- Carries a small servo motor under a gear case in a robot's elbow, and closes the case's oil room.
- Datum: axis of the large gear, and the case's flat underside, z = 0.
- Large gear: teeth from z = 3.5 to 13.5. Its shaft's end and nut, 21 mm across, hang down to z = −3.5.
- Motor axis: x = −42, y = 0. Frame 60 mm, 50 mm spigot 3 mm high with an O-ring, a shaft seal, four 5.5 mm holes on a 70 mm circle. Its pinion is 23 mm across, with teeth 12 to 25 mm above the motor's flange.
- The case's underside is open to the oil, 70 mm wide round the large gear's axis and 30 mm wide round the motor's.
- The centre distance must come back after service.
- Room: x −80 to 55, y −50 to 45.
- A sheet cover hangs round it and needs two M4 threads at y = 42 (x −59 and −4) and two at x = 51 (y −39 and 16), all at z = −5.
- Load: about 180 N from the gears, and a 1.3 kg motor.
- 1,500 a year.

Thickness comes from the gears. For the pinion to cover the large gear's whole tooth width, the motor's flange must lie 8.5 to 11.5 mm below the case. The plate is 10 mm thick.

The forces are small, and what counts is the exact place of the motor. 6061-T6 plate, milled on both sides, gives that without a casting pattern.

A 50 mm bore, 4 mm deep, centres the motor, and a 30 mm hole passes its pinion. Four M5 threads take the motor's screws. The two nearer the large gear open into the oil room, so their screws are set with thread lock, which also seals them. The motor's O-ring and shaft seal close the 30 mm hole, and flange sealant closes the joint with the case. On the upper side a pocket of 24 mm, 5 mm deep, clears the shaft's nut. It stays closed below and so keeps the oil in.

Two reamed holes fit over 4 mm dowels in the case, so the centre distance of 42 mm returns each time. Four M5 screws hold the plate, with heads sunk by 5.5 mm. The edges, at 10 mm, are thick enough for the cover's four M4 threads.

The model, in FreeCAD:

```python
"""J4 motor plate. The large gear's axis stands at x = 130, y = 24, and the case's underside at z = 66."""

import math
import FreeCAD as App
import Part
from FreeCAD import Vector

X, Y, Z = Vector(1, 0, 0), Vector(0, 1, 0), Vector(0, 0, 1)


def spaced(count, first=0.0):
    return [first + 360 * k / count for k in range(count)]


def bolt_circle(centre, pcd, angles):
    return [centre + Vector(math.cos(math.radians(a)), math.sin(math.radians(a)), 0) * (pcd / 2) for a in angles]


LEAD_IN = 0.5
PITCH = {4: 0.7}
CLEAR = {5: 5.5}
RUN_OUT, DRILL_POINT = 2.5, 140
DOWEL = 4
DOWEL_SLIP = 0.03
MOTOR_SPIGOT, MOTOR_PCD, MOTOR_SCREW = 50, 70, 5
GEARBOX_Z = 66
J4_PINION_AT = (130, 24)
J4_MOTOR_AT = (88, 24)
J4_PLATE_T = 10
J4_PLATE_SCREWS, J4_PLATE_DOWELS = [(86, 59.5), (70, -11.5), (162, -8), (171, 22)], [(61, 59), (103, -8)]
SKIRT_SIDE = [Vector(x, 66, GEARBOX_Z - 5) for x in (71, 126)]
SKIRT_FRONT = [Vector(181, y, GEARBOX_Z - 5) for y in (-15, 40)]


def drilled(points, way, d, depth):
    """What drills and reamers take out."""
    return [Part.makeCylinder(d / 2, depth, p, way) for p in points]


def tapped(points, way, d, depth):
    """What drills and taps take out of blind holes."""
    core, end = (d - PITCH[d]) / 2, depth + RUN_OUT * PITCH[d]
    cuts = []
    for p in points:
        cuts.append(Part.makeCylinder(d / 2, depth, p, way))
        cuts.append(Part.makeCylinder(core, end, p, way))
        cuts.append(Part.makeCone(core, 0, core / math.tan(math.radians(DRILL_POINT / 2)), p + way * end, way))
    return cuts


def bored(at, way, steps):
    """What boring takes out: steps of (diameter, depth from the face), the first with a lead-in."""
    r = steps[0][0] / 2
    cuts = [Part.makeCone(r + LEAD_IN, r, LEAD_IN, at, way)]
    return cuts + [Part.makeCylinder(d / 2, depth, at, way) for d, depth in steps]


J4_MOTOR_Z = GEARBOX_Z - J4_PLATE_T
motor_at = Vector(*J4_MOTOR_AT, J4_MOTOR_Z)
screws = [Vector(*p, J4_MOTOR_Z) for p in J4_PLATE_SCREWS]
dowels = [Vector(*p, J4_MOTOR_Z) for p in J4_PLATE_DOWELS]

J4_NUT_POCKET = bored(Vector(*J4_PINION_AT, GEARBOX_Z), -Z, [(24, 5)])
J4_MOTOR_BORE = bored(motor_at, Z, [(MOTOR_SPIGOT, 4), (30, J4_PLATE_T + 1)])
J4_MOTOR_HOLES = drilled(bolt_circle(motor_at, MOTOR_PCD, spaced(4, 45)), Z, MOTOR_SCREW, J4_PLATE_T)
J4_PLATE_BOLTS = drilled(screws, Z, CLEAR[5], J4_PLATE_T) + drilled(screws, Z, 9.5, 5.5)
J4_PLATE_PINS = drilled(dowels, Z, DOWEL + DOWEL_SLIP, J4_PLATE_T)

plate = Part.makeBox(181 - 54, 66 + 22, J4_PLATE_T, Vector(54, -22, J4_MOTOR_Z))
plate = plate.makeFillet(4, [e for e in plate.Edges if abs(e.Length - J4_PLATE_T) < 1e-6])
plate = plate.cut(J4_MOTOR_BORE + J4_NUT_POCKET)
plate = plate.cut(J4_MOTOR_HOLES + J4_PLATE_BOLTS + J4_PLATE_PINS)
plate = plate.cut(tapped(SKIRT_SIDE, -Y, 4, 8) + tapped(SKIRT_FRONT, -X, 4, 8))

result = plate.removeSplitter()
Part.show(result)
```
